A jaw coupling drives a vacuum pump from its motor through a rubber spider. Design the hub; the same part must fit both shafts.

- Shafts: both Ø28, tips 20 apart, each with a key 8 × 7 × 28 centred 17.5 behind its tip. The key stands 3 out of the shaft. The pump's shaft has a shoulder 35 behind the tip.
- Spider, centred between the tips: 19 wide, Ø64, six legs of 30° each, joined by a ring of Ø33.
- Torque: 14.6 N m running, 33 N m at starting, at 1,440 rpm.
- A housing with a Ø70 bore is slid over the pump's hub during assembly.
- The hub must not creep along its shaft.
- Surroundings: air warmed by an oil cooler, some oil.
- Quantity: 6,000 a year, two for each pump.

Starting torque sets the loads. On the key it gives 33 / 0.0155 = 2,130 N over 20 × 3 mm, or 35 MPa. On each of three jaws it gives 33 / 0.0245 / 3 = 449 N. That acts 10 from the root and bends the jaw with about 13 MPa. Aluminium 6061-T6 carries both easily and machines fast, so the hub is turned from bar, the gaps between the jaws are milled and the keyway is broached.

- **Length:** 35 behind the jaws, up to the pump shaft's shoulder.
- **Diameter:** Ø65, to pass the Ø70 bore. Behind the 7 mm flange it drops to Ø54, which still leaves 9.7 of thread over the keyway for an M6 set screw. The screw presses on the key and stops creeping.
- **Jaws:** three of 30°, from Ø34 to Ø64, so they clear the spider's ring. They are 18 high and stop 2 short of the opposite hub. Chamfers of 1.5 help them into the spider.
- **Jaw position:** 30° from the keyway, so two equal hubs mesh with their keyways in line.

The part in FreeCAD (millimetres):

```python
"""Coupling hub."""

import FreeCAD as App
import Part
from FreeCAD import Vector
from math import cos, radians, sin

SHAFT_D = 28
KEY_W = 8
KEY_ROOM = 3.3
COUPLING_D = 65
COUPLING_L = 35
JAW_L = 18
JAWS = 3
JAW_BORE = 34
COLLAR_D = 54
SET_SCREW_AT = 21
HUB_FLANGE_T = 7
HUB_FILLET = 1.5
HUB_CHAMFER = 1
JAW_R = 2
JAW_CHAMFER = 1.5
X = Vector(1, 0, 0)
Z = Vector(0, 0, 1)
O = Vector(0, 0, 0)


def polar(r, angle):
    return Vector(0, r * cos(radians(angle)), r * sin(radians(angle)))


def edges_at(piece, axis, at):
    """The edges that lie in the plane across an axis."""
    return [e for e in piece.Edges if all(abs(v.Point.dot(axis) - at) < 0.001 for v in e.Vertexes)]


def sector_outline(radii, angles):
    inner, outer = radii
    start, end = angles
    middle = (start + end) / 2
    return Part.Wire([
        Part.Arc(polar(inner, start), polar(inner, middle), polar(inner, end)).toShape(),
        Part.makeLine(polar(inner, end), polar(outer, end)),
        Part.Arc(polar(outer, end), polar(outer, middle), polar(outer, start)).toShape(),
        Part.makeLine(polar(outer, start), polar(inner, start)),
    ])


def make_jaws():
    step = 360 / JAWS
    middles = [90 + step * (k + 1 / 4) for k in range(JAWS)]
    jaws = []
    for a in middles:
        outline = sector_outline((JAW_BORE / 2, COUPLING_D / 2 - 0.5), (a - step / 8, a + step / 8))
        jaw = Part.Face(outline).extrude(X * JAW_L)
        corners = [e for e in jaw.Edges if abs(e.CenterOfMass.x - JAW_L / 2) < 0.001]
        jaws.append(jaw.makeFillet(JAW_R, corners))
    return jaws


# Half section of the hub, with the fillet between collar and flange
fillet_x = -HUB_FLANGE_T - HUB_FILLET
fillet_y = COLLAR_D / 2 + HUB_FILLET
fillet_start = Vector(fillet_x, COLLAR_D / 2, 0)
fillet_middle = Vector(fillet_x + HUB_FILLET * cos(radians(45)), fillet_y - HUB_FILLET * sin(radians(45)), 0)
fillet_end = Vector(-HUB_FLANGE_T, fillet_y, 0)
outline = Part.makePolygon([
    fillet_end,
    Vector(-HUB_FLANGE_T, COUPLING_D / 2, 0),
    Vector(0, COUPLING_D / 2, 0),
    Vector(0, SHAFT_D / 2, 0),
    Vector(0.5 - COUPLING_L, SHAFT_D / 2, 0),
    Vector(-COUPLING_L, SHAFT_D / 2 + 0.5, 0),
    Vector(-COUPLING_L, COLLAR_D / 2 - HUB_CHAMFER, 0),
    Vector(HUB_CHAMFER - COUPLING_L, COLLAR_D / 2, 0),
    fillet_start,
])
fillet_arc = Part.Arc(fillet_start, fillet_middle, fillet_end).toShape()
section = Part.Face(Part.Wire(outline.Edges + [fillet_arc]))
hub = section.revolve(O, X, 360)

# The jaws stand on x = 0; their chamfers find the spider's pockets
hub = hub.multiFuse(make_jaws()).removeSplitter()
hub = hub.makeChamfer(JAW_CHAMFER, edges_at(hub, X, JAW_L))

keyway = Part.makeBox(COUPLING_L + JAW_L, KEY_W, SHAFT_D / 2 + KEY_ROOM, Vector(-COUPLING_L, -KEY_W / 2, 0))
hub = hub.cut(keyway)

set_screw = Part.makeCylinder(6 / 2, COUPLING_D, X * -SET_SCREW_AT, Z)
hub = hub.cut(set_screw)

result = hub
Part.show(result)
```
